Design the centre of a cross handle for a kitchen tap. Heights are in millimetres along the valve spindle, from the valve face.
- Spindle: 20 splines, 7.6 over and 6.8 at the root, from 20 to 31.5; end face at 32 with an M4 hole. An M4 x 10 screw with an 8 mm head holds the handle on.
- Four arms at 90°, axes at 43, each with an M10 x 1 stud 7.8 long and a 12.6 shoulder seated 13 from the spindle's axis.
- A cap 17 across covers the screw. Its plug is 13.5 across and 4 long and grips a 14 bore by rubber.
- A fixed cover with a 16.6 opening ends at 23; the hub must enter it and turn freely.
- Torque against the stop: 6 N m.
- Wet hands, antique look. 24,000 a year.

A 29 mm ball gives each arm a flat 12.8 wide at 13 from the axis, just enough for the 12.6 shoulder. Zinc die casting forms the ball, its diamond pits and the splines together: four slides make the pits and a core pin makes the splines. Facing, the cap's bore and the arm threads follow.

The splines have 0.2 of radial play at the mouth and 0.03 at the inner end, so the pin draws out and the hub still sits snugly. If only 3 mm of them bears, 6 N m puts 1,670 / (20 x 0.35 x 3) = 80 MPa on the flanks.

A 3 mm web between spindle and screw head clamps the hub. Above it, a cored pocket takes out the heavy middle and leaves about 6.5 of wall for the arm threads. The 15.5 neck enters the cover with 0.5 to spare.

CAD program (CadQuery, mm):

```python
"""Hub."""

from math import cos, radians, sin, sqrt
import cadquery as cq

SPLINES, SPLINE_D, SPLINE_ROOT, SPINDLE_TOP = 20, 7.6, 6.8, 32
HUB_R, HUB_Z, HUB_NECK_D, HUB_BOTTOM, HUB_TOP = 14.5, 43, 15.5, 21, 54.5
HUB_PITS, HUB_PIT_ROWS, HUB_PIT_STEP = 20, 7, 13.5  # in a row, rows, degrees from row to row
POCKET_D, POCKET_Z, CAP_SEAT_DEEP = 14, 35, 4.5
SPLINE_PLAY, SPLINE_MOUTH_D = {HUB_BOTTOM: 0.2, SPINDLE_TOP: 0.03}, 9  # cast splines close in on the spindle from a countersunk mouth
ARM_SEAT = 13
ARM_THREAD = 10
ARM_SINK_D = 10.4


def diamond(length, width, depth):
    """A pyramid that cuts a diamond-shaped pit."""
    over = 0.05  # the mouth stands just clear of the ball
    x, y, z = 0.6 * width * (1 + over), 0.6 * length * (1 + over), over * depth
    mouth = [(x, 0, z), (0, y, z), (-x, 0, z), (0, -y, z)]
    outlines = [mouth] + [[a, b, (0, 0, -depth)] for a, b in zip(mouth, mouth[1:] + mouth[:1])]
    faces = [cq.Face.makeFromWires(cq.Wire.makePolygon([cq.Vector(*p) for p in outline], close=True))
             for outline in outlines]
    return cq.Solid.makeSolid(cq.Shell.makeShell(faces))


def spline_outline(z, play=0):
    points = []
    for k in range(4 * SPLINES):
        radius = (SPLINE_ROOT if k % 4 > 1 else SPLINE_D) / 2 + play
        angle = radians(360 / SPLINES * (k // 4 + (-0.1, 0.1, 0.4, 0.6)[k % 4]))
        points.append(cq.Vector(radius * cos(angle), radius * sin(angle), z))
    return cq.Wire.makePolygon(points, close=True)


def hub_blank():
    """The ball with its neck, cored pocket and splines."""
    blank = (
        cq.Workplane("XZ")
        .moveTo(HUB_NECK_D / 2, HUB_BOTTOM)
        .lineTo(HUB_NECK_D / 2, HUB_Z - sqrt(HUB_R**2 - HUB_NECK_D**2 / 4))
        .threePointArc((HUB_R, HUB_Z), (sqrt(HUB_R**2 - (HUB_TOP - HUB_Z) ** 2), HUB_TOP))
        # cored
        .lineTo(7.4, HUB_TOP)
        .lineTo(6.7, HUB_TOP - 1.5)
        .lineTo(6.4, POCKET_Z + 0.8)
        .radiusArc((5.6, POCKET_Z), 0.8)
        .lineTo(2.3, POCKET_Z)
        .lineTo(2.25, SPINDLE_TOP)
        .lineTo(3, SPINDLE_TOP)
        .lineTo(3, HUB_BOTTOM + SPLINE_MOUTH_D / 2 - 3)
        .lineTo(SPLINE_MOUTH_D / 2, HUB_BOTTOM)
        .close()
        .revolve(360, (0, 0, 0), (0, 1, 0))
    )
    splines = cq.Solid.makeLoft([spline_outline(z, play) for z, play in SPLINE_PLAY.items()], True)
    return blank.cut(cq.Workplane(obj=splines))


def arm_seat():
    """A flat seat with a countersunk hole, on the +X side."""
    sink = (ARM_SINK_D - ARM_THREAD) / 2
    return (
        cq.Workplane("XZ", origin=(0, 0, HUB_Z))
        .polyline([(2, 0), (2, ARM_THREAD / 2), (ARM_SEAT - sink, ARM_THREAD / 2), (ARM_SEAT, ARM_SINK_D / 2),
                   (ARM_SEAT, 8), (ARM_SEAT + 3, 8), (ARM_SEAT + 3, 0)])
        .close()
        .revolve(360, (0, 0, 0), (1, 0, 0))
    )


def hub_pits():
    pit = diamond(7.5, 1.7, 0.55)
    on_ball = cq.Location(cq.Plane(origin=(HUB_R, 0, 0), xDir=(0, 1, 0), normal=(1, 0, 0)))
    return [pit.moved(cq.Location((0, 0, HUB_Z), (0, 0, 1), 360 / HUB_PITS * (column + row / 2))
                      * cq.Location((0, 0, 0), (0, 1, 0), -HUB_PIT_STEP * row) * on_ball)
            for row in range(-(HUB_PIT_ROWS // 2), HUB_PIT_ROWS // 2 + 1) for column in range(HUB_PITS)]


def make_hub():
    hub = hub_blank()
    hub = hub.cut(cq.Workplane("XY", origin=(0, 0, HUB_TOP)).circle(POCKET_D / 2).extrude(-CAP_SEAT_DEEP))
    seat = arm_seat()
    for k in range(4):
        hub = hub.cut(seat.rotate((0, 0, 0), (0, 0, 1), 90 * k))
    return cq.Workplane(obj=hub.val().cut(*hub_pits()))


result = make_hub()
```
